On a lifting table of 710 x 510 mm stands a bolted stack that carries an engine holder, and this is its lowest layer. About the table's centre, four M12 screws pass through, spaced 60 mm along the table and 150 mm across it, and two 10 mm dowels stand up at 60 mm either side on the long axis. The dowels locate only the holder's own floor, higher up. The next layer above measures 215 x 190 mm. Engine and holder press down with about 3.2 kN, and every kilogram here is lifted at each station, at the cost of seven times its weight in the lift's screw. It may add up to 8 mm of height. Used indoors, 60 a year.

Pressure is no issue: 3.2 kN over the 215 x 190 mm layer above is less than 0.1 MPa. Mass is what counts. At 310 x 300 x 6 mm the plate weighs 1.5 kg in aluminium, against 4.4 kg in steel, and the difference would cost the lift's screw about 200 N.

It is laser-cut from 6061-T6 plate with 5 mm corner radii, and needs no machining.

All holes are loose on purpose. The M12 screws have 13.5 mm holes and the 10 mm dowels 11 mm holes. If this layer fitted the dowels too, it would compete with the holder's floor for position, and the stack would jam when the holder is changed.

The part in build123d (millimetres):

```python
"""Cradle plate."""

from build123d import *

CRADLE_PLATE = (310, 300, 6)
CRADLE_SCREWS = (60, 150)
CRADLE_DOWEL_X = 60
METRIC = {3: (0.5, 3.4, 5.5, 3, 2.5), 4: (0.7, 4.5, 7, 4, 3), 5: (0.8, 5.5, 8.5, 5, 4), 6: (1, 6.6, 10, 6, 5), 8: (1.25, 9, 13, 8, 6), 10: (1.5, 11, 16, 10, 8), 12: (1.75, 13.5, 18, 12, 10), 16: (2, 17.5, 24, 16, 14)}


def square(x, y):
    """The four corners of a pattern x by y."""
    return [(a * x / 2, b * y / 2) for a in (-1, 1) for b in (-1, 1)]


def clear(d):
    """Radius of the clearance hole for a screw."""
    return METRIC[d][1] / 2


ENDS = (-1, 1)


def slab(x, y, t, radius=5):
    with BuildPart() as plate:
        with BuildSketch():
            RectangleRounded(x, y, radius)
        extrude(amount=t)
    return plate.part


CRADLE_DOWELS = [(s * CRADLE_DOWEL_X, 0) for s in ENDS]
size = CRADLE_PLATE
radius = 5

with BuildPart() as layer:
    add(slab(*size, radius))
    with Locations(*square(*CRADLE_SCREWS)):
        Hole(clear(12))
    with Locations(*CRADLE_DOWELS):
        Hole(clear(10))

result = layer.part
```
